A robot's wrist has two drives crossing at right angles, and needs a smooth cover round them in two halves that part in the plane of both axes. This is the half without the screw heads; 100 are needed a year. From the crossing point, one drive points along +y and the other along +z, with round flanges 79.2 mm across that begin at y = 44 and z = 35.5 mm. At z = 51 mm the second widens into a neck 80 mm across. The arm's carrier passes at y = 51 mm. The frame inside has two ears, 8 mm round and 6 mm thick, centred on the parting plane at y, z = 41.5, -49.5 and -49.5, 33 mm. A 72 mm stack of circuit boards stands parallel to the parting plane, centred at y, z = 6, -6 mm; a 3 mm stud on it at y = 37.5 mm reaches 58 mm out, and the boards need air. The other half brings 2.9 mm tapping screws that reach 12.5 mm past the parting plane. People push the wrist by hand, indoors.

The cover takes only hand pressure, and 100 a year do not justify a mould, so it is printed in PA12 powder with a 2 mm wall, filled and painted.

The farthest stud of the board stack ends 58 mm out at y = 39 mm, which is 70 mm from the z axis, so the ball is 146 mm across, which leaves 71 mm inside. Along z the ball is flattened to 134 mm, but toward +z it runs out in a short cone that ends at z = 50.8 mm, 0.2 mm short of the neck; that leaves the cover 123.8 mm long. On the carrier's side it is cut flat at y = 50 mm, 1 mm short of the carrier.

Round openings fit the two drive flanges with 0.1 mm of play and locate the half. Powder printing strays by about 0.3 mm, and paint adds to that, so the openings and the edge at the neck, which has only 0.2 mm of room, stay bare and are sanded until the openings seat on the flanges and the edge clears the neck. Bosses 9 mm across meet the ears; they end 3 mm short of the parting plane, half an ear's thickness, so the two halves clamp the ear between them. A third boss closes the seam in the corner that has no ear. All three have 2.3 mm holes that end 14.5 mm from the parting plane, in which the screws cut their thread.

Nineteen 3 mm holes in a hexagon let warm air out over the boards.

CAD program (CadQuery, mm):

```python
"""Ball cover upper half. The halves close round both wrist drives, and their bosses clamp the frame's two ears; this one lies at x < 0, and the screws come in from the other, at x > 0."""

import math

import cadquery as cq

COVER_PLAY = 0.2
BALL_R, BALL_HALF, BALL_BACK, BALL_WALL, BALL_FLAT = 73, 67, 6, 2, 50
BALL_BOSS_R, BALL_SEAT, BALL_PLAY, SEAM_SCREW, BALL_SCREW_L = 4.5, 6.5, 0.1, (-42, -50), 19
VENT_D, VENT_PITCH, VENT_RINGS, VENT_Z = 3, 6.5, 2, 4  # a hexagon of holes over the board stack
J6_OUT, J7_OUT = 70.5, 62
WRIST_R = 39.6
WRIST_FLANGE_Z = (-26.5, -22.5)
EAR_AT = (49.5, -29)
EAR_T = 6
BALL_SCREWS = ((J6_OUT + EAR_AT[1], -EAR_AT[0]), (-EAR_AT[0], J7_OUT + EAR_AT[1]), SEAM_SCREW)
NECK_FOOT_R = 41
NECK_FOOT_Z = -11


def ball(wall):
    """The flattened ball, and the short cone in which it runs out toward the neck on the +z drive."""
    top, flare = J7_OUT + NECK_FOOT_Z - COVER_PLAY, 48
    rim_r, rim_z = (WRIST_R, top - 4) if wall else (NECK_FOOT_R, top)
    body = (
        cq.Workplane("XZ")
        .moveTo(0, wall - BALL_BACK - BALL_HALF)
        .ellipseArc(BALL_R - wall, BALL_HALF - wall, -90, flare)
        .lineTo(rim_r, rim_z)
        .lineTo(0, rim_z)
        .close()
        .revolve(360, (0, 0), (0, 1))
    )
    beyond = (
        cq.Workplane("XZ", origin=(0, BALL_FLAT - wall, 0))
        .rect(4 * BALL_R, 4 * BALL_R)
        .extrude(-BALL_R)
    )
    return body.cut(beyond)


def pins(places, d):
    return cq.Workplane("YZ").pushPoints(places).circle(d / 2)


steps = range(-VENT_RINGS, VENT_RINGS + 1)
vents = [
    (VENT_PITCH * (i + j / 2), VENT_Z + VENT_PITCH * j * math.sqrt(3) / 2)
    for i in steps
    for j in steps
    if i + j in steps and (i, j) != (1, -2)
]

room = ball(BALL_WALL).cut(pins(BALL_SCREWS, 2 * BALL_BOSS_R).extrude(BALL_R, both=True))

wrist_6 = (
    cq.Workplane("XZ", origin=(0, J6_OUT, 0))
    .circle(WRIST_R + BALL_PLAY)
    .extrude(-WRIST_FLANGE_Z[0])
)
wrist_7 = (
    cq.Workplane("XY", origin=(0, 0, J7_OUT))
    .circle(WRIST_R + BALL_PLAY)
    .extrude(WRIST_FLANGE_Z[0])
)
other_half = cq.Workplane("YZ").rect(4 * BALL_R, 4 * BALL_R).extrude(2 * BALL_R)

half = (
    ball(0)
    .cut(room)
    .cut(wrist_6)
    .cut(wrist_7)
    .cut(pins(BALL_SCREWS[:2], 2 * BALL_BOSS_R + 0.5).extrude(EAR_T / 2, both=True))
    .cut(other_half)
    .cut(pins(vents, VENT_D).extrude(-(BALL_R + 1)))
    .cut(pins(BALL_SCREWS, 2.3).extrude(-(BALL_SCREW_L - BALL_SEAT + 2)))
)

result = half
```
